The upper bay of a wall-mounted cling-film dispenser needs a door that carries a sliding cutter, lifts 60° with 5 to 15 N at its ends and stays put open or shut; 100,000 a year, for kitchens. From the hinge axis, the case's front is 50 mm forward and its roof 7 mm up, joined by a 34 mm radius; the sheet rail is 44 mm down, a fixed roof edge, its underside 4.75 mm up, curves 9 mm round the axis, and the end walls, 187.5 mm either side of the middle and 2.5 mm thick, are notched in front from 28.5 mm down and have 3 mm pins and 6 mm catch holes for shut (6.6 mm forward, 37.1 mm down) and open. The cutter's 5.4 mm neck crosses 16.5 mm down, its 10.1 mm high skids run 27.7 mm down, and flush 0.4 mm steel covers, 360 mm long, hook on by 11 mm tongues at 115 mm pitch.

The door must guide a cutter, hold itself and take steel covers, so I mould it in ABS as one open-backed shell with 2.5 mm walls, 2 mm under the steel.

- **Guide:** two 2.5 mm lips form the slot, 6 mm clear between the covers' edges. A rib below makes a 10.3 mm channel for the skids.
- **Ends:** cheeks, 3.1 mm thick in front and drafted to 2.2 mm at the eyes, leave 0.6 mm of play at each wall, for moulding differences over this length. Eyes of 3.2 mm turn on the pins.
- **Catches:** each cheek has a finger 12 mm wide, with a domed nose 24.5 mm from its root. The finger bends 1.4 mm to let the nose out of its hole; at 2.8 mm thick it strains 1.5 × 2.8 × 1.4 / 24.5² = 1.0 %, safe for repeated use.
- **Grip:** tabs 14 mm high reach 3 mm beyond the case.
- **Stop:** the ears round the eyes meet the fixed roof at 60°.

Recesses 0.5 mm deep and notches 12.6 mm wide let the steel slide as the plastic swells.

CAD program (FreeCAD, mm):

```python
"""Film flap."""

import FreeCAD as App
import Part
from FreeCAD import Vector
from math import asin, cos, degrees, radians, sin, tan

WIDTH, HEIGHT, DEPTH, CORNER = 380, 160, 70, 34
FRONT_WALL = 2.5
END_WALL = 2.5
DRAFT = 0.5
PLAY = 0.3
SHUT_OFF = 3  # draft of the openings in which the mould's halves shut on each other
SLOPE = tan(radians(DRAFT))
END, INSIDE = WIDTH / 2, WIDTH / 2 - END_WALL
ROOF_REACH = 9
SLOT, EDGE, PIVOT, CATCH, SWING = 136.5, 110, (-20, 153), 116, 60
SLOT_H, MARGIN, TAB_H, TAB_OUT = 6, 2.5, 14, 3  # margin: bare plastic beside a strip
SIDE_PLAY = 0.6  # at each end, since two mouldings so long can differ by 0.75
FLAP_END = INSIDE - SIDE_PLAY
BAR_DEPTH, RIB_T, GUIDE_DROP, CHEEK_X, LEG_TAIL = 9, 2.5, 16.3, 183.8, -51.5  # guide: the rib that carries the slider
BACKING_H, EAR_R, EAR_L = 8, 4, 14  # backing: the thicker wall along a bar's free edge
PIN_EYE = 3.2
FINGER_W, FINGER_ROOT, FINGER_TIP = 12, LEG_TAIL, -22.5  # springy catches
NOSE_Y, NOSE_R, NOSE_IN = -27, 3.5, 1.4  # a domed nose, and how deep it stands in its hole
RIB = SLOT - GUIDE_DROP - RIB_T / 2
SKIN_L = 360
TOP_SKIN_END = -29.5
SKIN = 0.4
TAPE = 0.1
SKIN_PLAY = 0.4
SINK = SKIN + TAPE
FOLD, FOLD_GROOVE, FOLD_BACK = 2.2, 1.2, 4  # a folded edge
TONGUES, TONGUE_PITCH, TONGUE_W = 4, 115, 11  # on each clinched edge
NOTCH = 0.8
TRACK_Y = -21
SKIN_END = SKIN_L / 2 + SKIN_PLAY
X_AXIS = Vector(1, 0, 0)


def side_face(points):
    """A flat face at x = 0, from its corners (y, z) in side view."""
    corners = [Vector(0, y, z) for y, z in points]
    return Part.Face(Part.makePolygon(corners + corners[:1]))


def edges_along_x(shape, y0, y1, z0, z1):
    """The edges along x that lie between two pairs of sizes in side view."""
    found = []
    for edge in shape.Edges:
        box = edge.BoundBox
        if box.YLength < 0.01 and box.ZLength < 0.01 and y0 < box.Center.y < y1 and z0 < box.Center.z < z1:
            found.append(edge)
    return found


def band(y0, y1, z0, z1, length=INSIDE):
    """A bar along x, a rectangle between two pairs of sizes in side view."""
    return Part.makeBox(length, y1 - y0, z1 - z0, Vector(0, y0, z0))


def web(root, tip, at, thick, way=1, length=INSIDE):
    """A wall along x, from y = root to y = tip; draft thins it (way = 1) or thickens it (-1)."""
    half = thick / 2 - way * abs(tip - root) * SLOPE
    points = [(root, at - thick / 2), (tip, at - half), (tip, at + half), (root, at + thick / 2)]
    return side_face(points).extrude(X_AXIS * length)


def leaning(x, way):
    """All that lies inside a drafted plane, at x in front; toward the wall it leans in (way = 1) or out (-1)."""
    lean = way * DEPTH * SLOPE
    points = [(-END, -2 * DEPTH), (x + lean, -2 * DEPTH), (x - lean, 0), (-END, 0)]
    corners = [Vector(px, py, 0) for px, py in points]
    return Part.Face(Part.makePolygon(corners + corners[:1])).extrude(Vector(0, 0, HEIGHT))


def outline(inset=0):
    """The right half of the case, or the same so far inside it; y runs from the case's back, z from its underside."""
    points = [(0, -TRACK_Y * SLOPE), (0, HEIGHT), (-DEPTH, HEIGHT - DEPTH * SLOPE),
              (-DEPTH, (DEPTH + TRACK_Y) * SLOPE), (TRACK_Y, 0)]
    profile = side_face(points)
    if inset:
        profile = profile.makeOffset2D(-inset, 2)  # 2: sharp corners
    solid = profile.extrude(X_AXIS * INSIDE)
    return solid.makeFillet(CORNER - inset, edges_along_x(solid, -DEPTH - 1, inset - DEPTH + 1, 0, HEIGHT))


def tongue_room(y, z, height, depth, taper=DRAFT):
    """Room for a row of tongues, from y toward the wall: slots that narrow, or, with a negative taper, notches that widen."""
    width = TONGUE_W + 4 * SKIN_PLAY
    shrink = 2 * depth * tan(radians(taper))
    rooms = []
    for i in range(TONGUES):
        x = (i - (TONGUES - 1) / 2) * TONGUE_PITCH
        sections = []
        for at, w, h in [(y, width, height), (y + depth, width - shrink, height - shrink)]:
            corners = [
                Vector(x - w / 2, at, z - h / 2),
                Vector(x + w / 2, at, z - h / 2),
                Vector(x + w / 2, at, z + h / 2),
                Vector(x - w / 2, at, z + h / 2),
            ]
            sections.append(Part.makePolygon(corners + corners[:1]))
        rooms.append(Part.makeLoft(sections, True, True))
    return Part.makeCompound(rooms)


def cheek_face(y):
    """x of a flap's outer side."""
    return FLAP_END - (DEPTH + y) * SLOPE


# The right half is drawn where it lies in the case, then mirrored.
under = HEIGHT - FRONT_WALL - (PIVOT[0] - ROOF_REACH) * SLOPE - PIVOT[1]
angle = 180 + SWING - degrees(asin(under / ROOF_REACH) - asin(EAR_R / ROOF_REACH))  # open, the ears meet the roof
back, gap = BAR_DEPTH - DEPTH, SLOT_H + 2 * SINK

reach = band(-DEPTH, PIVOT[0], EDGE, HEIGHT).cut(
    Part.makeCylinder(ROOF_REACH + 0.5, INSIDE, Vector(0, *PIVOT), X_AXIS)
)
ear = side_face([
    PIVOT,
    (PIVOT[0] + EAR_L * cos(radians(angle)), PIVOT[1] + EAR_L * sin(radians(angle))),
    (PIVOT[0], PIVOT[1] - EAR_L),
]).makeOffset2D(EAR_R).extrude(X_AXIS * INSIDE)

# end plate with the finger of the catch
finger_top = CATCH + FINGER_W / 2
plate = reach.cut(band(FINGER_ROOT, 0, 0, finger_top + 1.5)).fuse(ear).common(outline(1))
plate = plate.fuse(band(FINGER_ROOT - 1, FINGER_TIP, CATCH - FINGER_W / 2, finger_top)).removeSplitter()
plate = plate.makeFillet(
    0.7, edges_along_x(plate, FINGER_ROOT - 0.1, FINGER_ROOT + 0.1, finger_top - 0.1, finger_top + 1.6)
)
plate = plate.cut(leaning(CHEEK_X, -1))

# shell with the slot's lips and the ribs
shell = outline().cut(outline(FRONT_WALL)).common(reach)
ribs = (
    web(-DEPTH, back, SLOT, gap + 2 * RIB_T)
    .cut(web(-DEPTH, back + 1, SLOT, gap, -1))
    .fuse(web(-DEPTH, back, RIB, RIB_T))
    .fuse(band(-DEPTH, FOLD_BACK - DEPTH, EDGE + 0.5, EDGE + BACKING_H))
    .common(outline(1))
)
part = shell.fuse(ribs).fuse(plate).common(leaning(FLAP_END, 1)).removeSplitter()

# guide slot and the recess for the steel
recess = (
    band(-DEPTH - 5, TOP_SKIN_END, EDGE + MARGIN, HEIGHT + 1, SKIN_END)
    .cut(outline(SINK))
    .fuse(web(-DEPTH, back + 1, SLOT, gap, -1, SKIN_END))
    .removeSplitter()
)
recess = recess.makeFillet(0.5, edges_along_x(recess, -DEPTH, back, SLOT - gap, SLOT + gap))
part = part.cut(recess)

# groove and slots for the skin's folded edge
fold_z = EDGE + MARGIN
part = part.cut(band(-DEPTH - 1, -DEPTH + FOLD + PLAY, fold_z - PLAY, fold_z + FOLD_GROOVE - PLAY, SKIN_END))
part = part.cut(tongue_room(-DEPTH - 1, fold_z, FOLD_GROOVE + 0.2, FOLD_BACK + 2))

# the tongues are clinched in these, behind the slot's lips and the rear edge, clear of the runner and the roof
part = part.cut(tongue_room(back - NOTCH, SLOT, SLOT_H + 2 * (SINK + RIB_T + PLAY), 2 * NOTCH, -DRAFT))
part = part.cut(tongue_room(TOP_SKIN_END, HEIGHT, 4 * FRONT_WALL, ROOF_REACH, -SHUT_OFF))

tab = Part.makeBox(END + TAB_OUT - CHEEK_X, FRONT_WALL, TAB_H, Vector(CHEEK_X, -DEPTH, EDGE))
tab_corners = [
    edge for edge in tab.Edges
    if edge.BoundBox.XMin > END + TAB_OUT - 0.1 and edge.BoundBox.ZLength < 0.01
]
part = part.fuse(tab.makeFillet(2, tab_corners))

# eye for the hinge pin
part = part.cut(Part.makeCylinder(PIN_EYE / 2, END - CHEEK_X, Vector(CHEEK_X, *PIVOT), X_AXIS))

# the finger's nose
tip = cheek_face(NOSE_Y) + SIDE_PLAY + NOSE_IN
nose = Part.makeSphere(NOSE_R, Vector(tip - NOSE_R, NOSE_Y, CATCH), X_AXIS, 20, 90, 360)
part = part.fuse(nose).removeSplitter()

# the flap's origin is the middle of its pivot axis
result = part.fuse(part.mirror(Vector(0, 0, 0), X_AXIS)).removeSplitter()
result = result.translated(Vector(0, -PIVOT[0], -PIVOT[1]))
Part.show(result)
```
